This is the round disc between a piano stool's cushion and its iron mounting plate. Players also turn it by its rim to set the height, with up to 100 N. Heights are from its underside, radii from the axis.

- Cushion: 300 mm across, its board's underside at height 27. Cloth, pleats and staples hang up to 3 mm lower from radius 123 out to its edge. Three countersunk 3.5 x 35 screws at radius 108, every 120 degrees from 0, go up into the board. It breathes through six 6 mm holes at radius 105, every 60 degrees from 30.
- Plate: a dish rises through the middle, radius 71 near the underside, with a fillet spreading to 74 at height 0. Six 4.5 x 30 screws at radius 86, every 60 degrees from 0, come through 6 mm lugs.

A 1,000 N player may sit 150 mm off centre. Rooms run from 30 to 70 % humidity. Keep within 400 mm across. 3,000 a year.

Solid wood would move about 3 mm across the plate's screw circle as the seasons change, and work the screws loose. Birch plywood stays put, and it is routed on both sides.

Sheets of 15 and 18 mm glue up to 33. A recess 301 mm across and 6 deep holds the cushion sideways and leaves 27 mm below it, so the plate screws get 24 mm of wood. At 350 mm across there is a rim of 24.5 mm outside the recess for the hand, with edges rounded 3 mm.

A groove 30 mm wide and 3 deep round the recess floor takes the hem and staples, so the board lies flat. The centre hole is 144 mm, and its rounded lower edge clears the dish's fillet.

The cushion screws are countersunk underneath and reach 8 mm into the board. The six air holes line up with the board's.

CAD program (CadQuery, mm):

```python
"""Seat."""

import cadquery as cq

plate_screws = 6
plate_screw_r = 86
seat_d, seat_t, seat_edge = 350, 33, 3
recess_d, recess_depth = 301, 6
hem_groove_w, hem_groove_depth = 30, 3  # room for the cover's hem and staples
dish_hole_d = 144
cushion_screws, cushion_screw_r = 3, 108
vents, vent_d, vent_r, vent_angle = 6, 6, 105, 30  # too small for a finger
plate_screw = dict(d=4.5, length=30, clear=5, pilot=3.2)
cushion_screw = dict(d=3.5, length=35, clear=4, pilot=2.5)

seat = (
    cq.Workplane("XY")
    .circle(seat_d / 2)
    .circle(dish_hole_d / 2)
    .extrude(seat_t)
    .edges("%CIRCLE")
    .fillet(seat_edge)
)
seat = seat.faces(">Z").workplane(origin=(0, 0, 0)).hole(recess_d, recess_depth)
seat = (
    seat.faces(">Z")
    .workplane(origin=(0, 0, 0))
    .circle(recess_d / 2)
    .circle(recess_d / 2 - hem_groove_w)
    .cutBlind(-(recess_depth + hem_groove_depth))
)
seat = (
    seat.faces(">Z")
    .workplane(origin=(0, 0, 0))
    .polarArray(vent_r, vent_angle, 360, vents)
    .hole(vent_d)
)
seat = (
    seat.faces(">Z")
    .workplane(origin=(0, 0, 0))
    .polarArray(plate_screw_r, 0, 360, plate_screws)
    .hole(plate_screw["pilot"])
)
seat = (
    seat.faces("<Z")
    .workplane(origin=(0, 0, 0))
    .polarArray(cushion_screw_r, 0, 360, cushion_screws)
    .cskHole(cushion_screw["clear"], 2 * cushion_screw["d"], 90)
)

result = seat
```
